The drive of a hand orthosis, about 600 g with its case, rides on a belt or stands on a table. This is the case's lower half.

Datum: underside of the floor; x along the drive from the servos' rear pin, y from its middle.
- Drive frame: 222.5 x 54 mm from x = -16, underside at z = 6.5, M3 at x = 24, 80 and 160.
- Circuit board: 92 x 38, centre (96, 49.5), four M3 at 84 x 30 pitch, also at z = 6.5. Its charging socket faces the long wall at x = 123, z = 14.6.
- Battery: 52 x 34 x 20.5, centre (180, 49), between foam pads.
- Leads leave at the front at y = ±13, z = 18, in soft reliefs with 17.5 mm necks for a 2.5 mm wall.
- Lid: meets the base at z = 29, often reopened.
- Belt: 40 mm wide, along x; design for five times the case's weight.
- 100 a year.

A shell of this size would take the dearest mould of the product. Sintered PA12 needs none and lets bosses, pocket and belt loops grow in one piece.

The shell is 244.5 x 111 mm with 2.5 mm walls. A 2 mm lip locates the lid with 0.3 mm of play. Brass inserts give all screws lasting threads: seven in the floor and seven for the lid. Two low rails support the frame between its screws, and a 13 mm high pocket keeps the battery in place.

The front notches are open at the top, so the reliefs drop in with their leads on. A 10.5 mm hole passes the charging plug.

Two skids, 6.5 mm high, are also the belt loops, with openings of 42 x 4 mm. The bar under each is 14 x 2.5 mm. Five times 600 g puts 15 N on each, or 15 x 42 / 4 / 14.6 = 11 MPa, well inside PA12's 48.

CAD program (CadQuery, mm):

```python
"""Box base."""

import cadquery as cq

SLIDING_PLAY = 0.3
SKID_H = 6.5
SKID_W = 14
BELT_W = 42
BELT_T = 4
BOX_X, BOX_Y, BOX_H, BOX_R, WALL, SPLIT_Z, LIP_H = (-20, 224.5), (-39, 72), 37, 8, 2.5, 29, 2
LID_RIBS_X = (88, 147)
LID_RIB_Y = 32
BOX_SCREWS = [(x, y) for x in (BOX_X[0] + 6.5, LID_RIBS_X[1], BOX_X[1] - 6.5) for y in (BOX_Y[0] + 6.5, BOX_Y[1] - 6.5)] + [(32, LID_RIB_Y)]
SKIDS_X, FEET_Y = (BOX_X[0] + 18, BOX_X[1] - 18), (BOX_Y[0] + 12, BOX_Y[1] - 12)
BOSS_Z = 6.5
BOSS_D = 8.6
INSERT_D = 4
FRAME_X = (-16, 206.5)
FRAME_W = 54
FRAME_T = 1.5
FRAME_SCREWS = (24, 80, 160)
DECK = BOSS_Z + FRAME_T
SERVO_Y = {"A": -13, "B": 13}
SERVO_H = 20
AXIS_Z = DECK + SERVO_H / 2
RELIEF_NECK = 17
PACK_AT = (180, 49)
PACK_L = 52
PACK_W = 34
BOARD_AT = (96, 49.5)
BOARD_L = 92
BOARD_W = 38
BOARD_T = 1.6
BOARD_HOLES = [(x * (BOARD_L / 2 - 4), y * (BOARD_W / 2 - 4)) for x in (-1, 1) for y in (-1, 1)]
JACK_X = 27
JACK_Z = 6.5


def box_plan(inset, z):
    plan = (
        cq.Sketch()
        .rect(BOX_X[1] - BOX_X[0] - 2 * inset, BOX_Y[1] - BOX_Y[0] - 2 * inset)
        .vertices()
        .fillet(BOX_R - inset)
    )
    return cq.Workplane("XY", origin=(sum(BOX_X) / 2, sum(BOX_Y) / 2, z)).placeSketch(plan)


BOARD_SCREWS = [(BOARD_AT[0] + x, BOARD_AT[1] + y) for x, y in BOARD_HOLES]
FLOOR_BOSSES = [(x, 0) for x in FRAME_SCREWS] + BOARD_SCREWS
SKID_POINTS = [(x, sum(FEET_Y) / 2) for x in SKIDS_X]

base = box_plan(0, 0).extrude(SPLIT_Z).faces("<Z").edges().fillet(3)
lip = box_plan((WALL + SLIDING_PLAY) / 2, SPLIT_Z).extrude(LIP_H).faces(">Z").edges().chamfer(0.3)
base = base.union(lip).cut(box_plan(WALL, WALL).extrude(BOX_H))

floor = cq.Workplane("XY", origin=(0, 0, WALL))
posts = (
    floor.pushPoints(BOX_SCREWS)
    .rect(BOSS_D + 0.4, BOSS_D + 0.4)
    .extrude(SPLIT_Z - WALL)
    .edges("|Z")
    .fillet(4)
)
bosses = floor.pushPoints(FLOOR_BOSSES).circle(BOSS_D / 2).extrude(BOSS_Z - WALL)
# rails under the frame
rails = (
    floor.pushPoints([(sum(FRAME_X) / 2, side * (FRAME_W / 2 - 5)) for side in (-1, 1)])
    .rect(FRAME_X[1] - FRAME_X[0], 2)
    .extrude(BOSS_Z - WALL)
)
# battery pocket
pocket = (
    cq.Workplane("XY", origin=(*PACK_AT, WALL))
    .placeSketch(
        cq.Sketch()
        .rect(PACK_L + 4.2, PACK_W + 4.2)
        .vertices()
        .fillet(2)
        .reset()
        .rect(PACK_L + 1, PACK_W + 1, mode="s")
    )
    .extrude(13)
)
base = base.union(posts).union(bosses).union(rails).union(pocket)

for z, points in ((BOSS_Z, FLOOR_BOSSES), (SPLIT_Z, BOX_SCREWS)):
    base = base.cut(
        cq.Workplane("XY", origin=(0, 0, z)).pushPoints(points).circle(INSERT_D / 2).extrude(-5.4)
    )

# notches for the strain reliefs
base = base.cut(
    cq.Workplane("YZ", origin=(BOX_X[1], 0, 0))
    .pushPoints([(y, AXIS_Z + 10) for y in SERVO_Y.values()])
    .slot2D(20 + RELIEF_NECK, RELIEF_NECK, 90)
    .extrude(-WALL)
)

skids = (
    cq.Workplane("XY")
    .pushPoints(SKID_POINTS)
    .slot2D(FEET_Y[1] - FEET_Y[0] + SKID_W, SKID_W, 90)
    .extrude(-SKID_H)
)
belts = cq.Workplane("XY").pushPoints(SKID_POINTS).rect(2 * SKID_W, BELT_W).extrude(-BELT_T)
base = base.union(skids).cut(belts)

# 5.5 x 2.1 charging plug
base = base.cut(
    cq.Workplane("XZ", origin=(BOARD_AT[0] + JACK_X, BOX_Y[1], BOSS_Z + BOARD_T + JACK_Z))
    .circle(5.25)
    .extrude(WALL)
)

result = base
```
